The bar lengthens a robot's forearm and holds its tool spindle. Datum: the elbow axis at x 0, the forearm's underside at z 0.

- Forearm above: 30 mm wide, ending at x 100. Two M4 screws come down at x 83, y ±9.5, and two Ø4 dowels at x 71 and 95.
- Spindle sleeve at x 160: Ø34.06, pressed in from above over z 0 to -19, with a Ø38 collar on top.
- A belt tensioner hangs below by one M4 screw at x 121.
- When the elbow folds, the upper arm, 56 mm wide, comes round at the same height until its centreline lies 34° from the bar's.
- Loads at the spindle: 38 N down, 220 N sideways.
- Dry shop air, bare hands.
- 200 a year.

The tool's position hangs on this piece, so I want it stiff. C45 has three times the modulus of aluminium. It is milled from flat bar, 19 mm thick to give the sleeve its full grip, and nickel plated against rust.

The bar is 28 mm wide and flares to 43 mm round the Ø34 bore, which leaves 4.5 mm of wall at each side. It starts at x 65. With square rear corners it would hit the folded arm: a corner at x 65, y 14 lies 24.7 mm from the arm's centreline, and the arm needs 28. An 8 mm chamfer brings the nearest point to 29.2 mm.

The dowels take the side load. They are 24 mm apart, so the front one sees 220 x 89/24 = 816 N, or 65 N/mm² in shear. The M4 threads go right through, and so do the dowel holes.

The part in CadQuery (millimetres):

```python
"""Wrist bar. Here z 0 is the bar's underside; the forearm's underside, the brief's z 0, lies at z 19."""

import cadquery as cq

FOREARM = 160
FOREARM_BAR_HOLES = [(83, y) for y in (9.5, -9.5)]
FOREARM_DOWELS = [(x, 0) for x in (71, 95)]
BAR_T, BAR_W, BAR_FROM, BLOCK_W, BLOCK_FROM, BLOCK_TO, BLOCK_NOSE = 19, 28, 65, 43, 146, 184, 22
BAR_CORNER = 8  # chamfer on the bar's rear corners, which clears the upper arm when the elbow folds
BAR_HOLES = 4  # Threads stand at their major diameter.
BAR_DOWELS = 4
TENSIONER_X = 121
BAR_TENSIONER_HOLE = 4
QUILL_D = 34
LEAD = 0.4


def wrist_bar_outline():
    """A symmetric outline from its half on +y."""
    w, flare = BLOCK_W / 2, (BLOCK_W - BAR_W) / 2
    half = [
        (BAR_FROM, BAR_W / 2 - BAR_CORNER),
        (BAR_FROM + BAR_CORNER, BAR_W / 2),
        (BLOCK_FROM - 2 * flare, BAR_W / 2),
        (BLOCK_FROM, w),
        (BLOCK_TO - 6, w),
        (BLOCK_TO, BLOCK_NOSE / 2),
    ]
    return [*half, *[(x, -y) for x, y in reversed(half)]]


flare_x = BLOCK_FROM - (BLOCK_W - BAR_W)

bar = (
    cq.Workplane("XY")
    .polyline(wrist_bar_outline())
    .close()
    .extrude(BAR_T)
    .edges(cq.selectors.BoxSelector((flare_x - 1, -BAR_W, -1), (flare_x + 1, BAR_W, BAR_T + 1)))
    .edges("|Z")
    .fillet(8)
)

# A bore with a lead-in
bar = (
    bar.faces(">Z")
    .workplane(origin=(FOREARM, 0, BAR_T))
    .cskHole(QUILL_D, QUILL_D + 2 * LEAD, 90)
)

bar = (
    bar.faces(">Z")
    .workplane(origin=(0, 0, BAR_T))
    .pushPoints(FOREARM_BAR_HOLES)
    .hole(BAR_HOLES)
    .faces(">Z")
    .workplane(origin=(0, 0, BAR_T))
    .pushPoints(FOREARM_DOWELS)
    .hole(BAR_DOWELS)
    .faces(">Z")
    .workplane(origin=(TENSIONER_X, 0, BAR_T))
    .hole(BAR_TENSIONER_HOLE)
)

result = bar
```
